The yoke is a robot's hand: it swings about the wrist and carries the tool flange's reducer. Datum is the wrist centre, x toward the tool, y along the bend axis.

- Wrist body between its arms: y −62 to 58, radius 72, swing ±125°. Behind it, with the hand straight, a neck up to 100 across runs back to a flange 162 across at x −198.
- Bend reducer, inserted from −y: body 166, flange 200 seated at y −87, twelve M8 on 183, set in thread locker to keep the grease in, as their holes run through. Its cover: spigot 208, face y −112, twelve M6 on 229.
- Support on +y: bearing 60 × 78 × 10 at y 70–80, seal 60 × 75 × 8 at 61–69.
- Flange reducer: body 166, 27 deep, face x 177, twelve M8 on 183.
- Bearing block 72 × 64 on y 82, centred at x 80, four M6 at ±20, ±24.
- Two 108 mm gears, x 126–142, at y 0 and 104.
- Cover at y 162: M6 at (x, z) −53, 0; 0, ±53; 70, ±62; 135, ±69; 157, 0.
- 2,400 N m peak; grease inside; 200 yearly.

Every axis behind it has to move the hand, so the yoke is A356 rather than iron at 2.6 times the weight. At 200 a year it is sand cast, with a core between its arms, 1.5° of draft outside, 0.5° in the cored pocket and 4 mm of stock on the main faces.

The arms begin at y −70 and 61, which leaves 8 and 3 mm beside the wrist body. The near arm is a ring about 250 mm across. Its 208 mm recess is 25 mm deep, so the reducer's flange and the cover share one bore.

The far arm is a pocket, open outward, for the gear drive. Its floor is 21 mm thick and holds seal and bearing in one stepped bore; its rim is about 15 mm wide, enough for M6 threads. Inside, rounded cuts of 57 and 58 mm radius clear the gears' 54 mm tip radius.

In front, a barrel 220 mm across takes the flange reducer. At the bend, the peak asks 2,400 / 0.0915 = 26 kN of twelve screws. With a friction of 0.15 each needs 14.6 kN of preload, within reach of M8.

The part in CadQuery (millimetres):

```python
"""Yoke."""

import math
import cadquery as cq


def polar(radius, angle):
    return (radius * math.cos(math.radians(angle)), radius * math.sin(math.radians(angle)))


def circle(count, diameter, start=None):
    """A bolt circle that straddles the X axis, unless its first angle is given."""
    first = 180 / count if start is None else start
    return [polar(diameter / 2, first + 360 * k / count) for k in range(count)]


def grid(xs, ys):
    return [(x, y) for x in xs for y in ys]


def near(y, x=0, z=0):
    return cq.Plane((x, y, z), (1, 0, 0), (0, -1, 0))


def far(y, x=0, z=0):
    return cq.Plane((x, y, z), (1, 0, 0), (0, 1, 0))


def front(x, y=0, z=0):
    return cq.Plane((x, y, z), (0, 1, 0), (1, 0, 0))


HAND_LENGTH = 250
STOCK = 4  # machining stock on castings
DRAFT = 1.5
LEAD_IN = 0.8
FLAT_CORNER = 10
PRESS = 0.02
SEAT_PLAY = 0.06
GLAND = 7
GLAND_DEPTH = 1.55
PITCH = {6: 1, 8: 1.25}
BALL_BEARINGS = {"6812": (60, 78, 10, 66)}  # bore, outside, width, inner ring
BEND_SEAL = (60, 75, 8)
# A cycloidal reducer. Z = 0 is the carrier's output face, and +Z runs toward the input.
WRIST_RV = dict(nose=166, body=166, flange_z=25, seat_z=45, case_circle=183, case_screw=8)
CASE_SCREWS = 12


def gland(d, face=0):
    """The step of a seat in which the O-ring round a spigot lies."""
    return (d + GLAND, face - GLAND_DEPTH)


def case_seat(rv, floor, face=0):
    return [(rv["body"] + SEAT_PLAY, floor), gland(rv["body"], face)]


def housing(bearing):
    """The N7 bore for a ball bearing."""
    return BALL_BEARINGS[bearing][1] - PRESS


BEND_Y = -62
SIDE_Y = 2 * 52
SIDE_BEARINGS = (44, 107)
SUPPORT_Y, BLOCK_FLOOR = 70, 82
BLOCK_LENGTH = SIDE_BEARINGS[1] + 9 - SIDE_BEARINGS[0]
BLOCK_WIDTH = 64
BLOCK_X = SIDE_BEARINGS[0] + BLOCK_LENGTH / 2
BLOCK_SCREWS = grid((-20, 20), (-24, 24))
YOKE_RING, YOKE_NEAR, YOKE_INSIDE, YOKE_FAR = 125, -112, (-70, 61), 162
FLANGE_THICK = 28
HAND_RADIUS = 110
HAND_FACE = HAND_LENGTH - FLANGE_THICK - WRIST_RV["seat_z"]
BEND_SEAT = BEND_Y - WRIST_RV["flange_z"]
COVER_PILOT, COVER_SCREWS = 208, circle(12, 229, 0)
GEAR_POCKET, POCKET_WALL = [(0, 0, 46), (130, -42, 20), (130, 42, 20)], 15
SIDE_COVER_SCREWS = [(-53, 0), (0, -53), (0, 53), (70, -62), (70, 62), (135, -69), (135, 69), (157, 0)]


def hull(circles, grow=0, z=0):
    """The outline round circles (x, y, radius), listed anticlockwise."""
    outline = cq.Workplane("XY", origin=(0, 0, z))
    if len(circles) == 1:
        x, y, r = circles[0]
        return outline.moveTo(x, y).circle(r + grow).val()
    pairs = list(zip(circles, circles[1:] + circles[:1]))
    ways = [math.atan2(b[1] - a[1], b[0] - a[0]) - math.acos((a[2] - b[2]) / math.dist(a[:2], b[:2])) for a, b in pairs]

    def on(c, way):
        return (c[0] + (c[2] + grow) * math.cos(way), c[1] + (c[2] + grow) * math.sin(way))

    outline = outline.moveTo(*on(circles[0], ways[-1]))
    for k, (a, b) in enumerate(pairs):
        sweep = (ways[k] - ways[k - 1]) % math.tau
        outline = outline.threePointArc(on(a, ways[k] - sweep / 2), on(a, ways[k])).lineTo(*on(b, ways[k]))
    return outline.close().val()


def placed(body, at):
    return cq.Workplane(obj=body.val().moved(cq.Location(at)))


def pad(at, circles, height, edge=0, grow=0, draft=DRAFT):
    """A drafted boss on a plane, with its far edge rounded; a negative height hangs it under the plane."""
    slope = abs(height) * math.tan(math.radians(draft))
    boss = cq.Workplane(obj=cq.Solid.makeLoft([hull(circles, grow), hull(circles, grow - slope, height)], True))
    if edge:
        boss = boss.faces(">Z" if height > 0 else "<Z").edges().fillet(edge)
    return placed(boss, at)


def rod(at, radius, low, high):
    return cq.Workplane(at).workplane(offset=low).circle(radius).extrude(high - low)


def spun(points, at):
    """A body of revolution about the plane's normal, through (radius, z) or (radius, z, blend radius)."""
    body = cq.Workplane("XZ").polyline([p[:2] for p in points]).close().revolve(360, (0, 0, 0), (0, 1, 0))
    for r, z, blend in (p for p in points if len(p) > 2):
        body = (
            body.edges("%CIRCLE")
            .filter(lambda e: math.dist((e.radius(), e.Center().z), (r, z)) < 1e-3)
            .fillet(blend)
        )
    return placed(body, at)


def seat(at, top, start, steps):
    """Round machined steps in a face: from the diameter 'start' outward, each (diameter, level); stock stands up to 'top'."""
    points, inner = [], start / 2
    for d, level in steps:
        if points and level - points[-1][1] >= 5 and d / 2 - inner >= 3:
            points += [(inner, level - LEAD_IN), (inner + LEAD_IN, level)]
        else:
            points.append((inner, level))
        points.append((d / 2, level))
        inner = d / 2
    return spun([*points, (inner, top + 0.5), (start / 2, top + 0.5)], at)


def flat(at, width, height, top):
    """A machined rectangle with R10 corners; stock stands up to 'top'."""
    return cq.Workplane(at).rect(width, height).extrude(top + 0.5).edges("|Y").fillet(FLAT_CORNER)


def tapped(at, spots, d, depth, through=False):
    """Tapped holes into a face."""
    face = cq.Workplane(at).workplane(offset=0.5)
    if through:
        return face.pushPoints(spots).circle(d / 2).extrude(-(depth + 1.5))
    pitch = PITCH[d]
    drill = round(d - pitch - 0.01, 1)
    return (
        face.pushPoints(spots).circle(d / 2).extrude(-(depth + 0.5))
        .pushPoints(spots).circle(drill / 2).extrude(-(depth + 2.5 * pitch + 0.5))
    )


def case_holes(rv, at, depth, through=False):
    return tapped(at, circle(CASE_SCREWS, rv["case_circle"]), rv["case_screw"], depth, through)


YOKE_CUTS = dict(
    ring=seat(near(YOKE_NEAR), STOCK, 150, [*case_seat(WRIST_RV, YOKE_NEAR - YOKE_INSIDE[0] - 1, YOKE_NEAR - BEND_SEAT), (COVER_PILOT, YOKE_NEAR - BEND_SEAT), gland(COVER_PILOT), (258, 0)]),
    hand=seat(front(HAND_FACE), STOCK, 110, [*case_seat(WRIST_RV, -29), (228, 0)]),
    rim=flat(far(YOKE_FAR, 52), 240, 170, STOCK),
    floor=flat(far(BLOCK_FLOOR, BLOCK_X), BLOCK_LENGTH + 14, BLOCK_WIDTH + 14, 3),
    support=seat(far(BLOCK_FLOOR), 3, 60, [(BEND_SEAL[1], YOKE_INSIDE[1] - BLOCK_FLOOR - 1), (housing("6812"), SUPPORT_Y - BLOCK_FLOOR), (86, 0)]),
    bend_screws=case_holes(WRIST_RV, near(BEND_SEAT), YOKE_INSIDE[0] - BEND_SEAT, through=True),
    cover_screws=tapped(near(YOKE_NEAR), COVER_SCREWS, 6, 14),
    hand_screws=case_holes(WRIST_RV, front(HAND_FACE), 18),
    block_screws=tapped(far(BLOCK_FLOOR, BLOCK_X), BLOCK_SCREWS, 6, 14),
    side_screws=tapped(far(YOKE_FAR), SIDE_COVER_SCREWS, 6, 15))


def yoke_skin():
    return (
        spun([(0, 110), (63, 110, 8), (HAND_RADIUS, 144, 10), (HAND_RADIUS, HAND_FACE + STOCK), (0, HAND_FACE + STOCK)], front(0))
        .union(pad(near(YOKE_INSIDE[0]), [(0, 0, YOKE_RING + 1)], YOKE_INSIDE[0] - YOKE_NEAR + STOCK))
        .union(pad(near(YOKE_INSIDE[0]), [(0, 0, YOKE_RING - 8), (135, -48, 28), (135, 48, 28)], 34, 14))
        .union(pad(far(YOKE_INSIDE[1]), GEAR_POCKET, YOKE_FAR + STOCK - YOKE_INSIDE[1], grow=POCKET_WALL + 3))
    )


def yoke_room():
    """The two reducers' openings and the pocket for the side shaft"""
    return (
        rod(near(YOKE_INSIDE[0]), WRIST_RV["nose"] / 2 - STOCK, -5, 70)
        .union(rod(far(YOKE_INSIDE[1]), 33, -5, 40))
        .union(pad(far(YOKE_FAR + 20), GEAR_POCKET, BLOCK_FLOOR + 3 - YOKE_FAR - 20, 3, 0.4, 0.5))
        .union(spun([(0, 121), (58, 121, 2), (58, 143), (79, 143, 2), (79, HAND_FACE + 40), (0, HAND_FACE + 40)], front(0)))
        .union(rod(front(0, SIDE_Y), 57, 122, 147))
    )


yoke = yoke_skin().cut(yoke_room())
for cutter in YOKE_CUTS.values():
    yoke = yoke.cut(cutter)

result = yoke
```
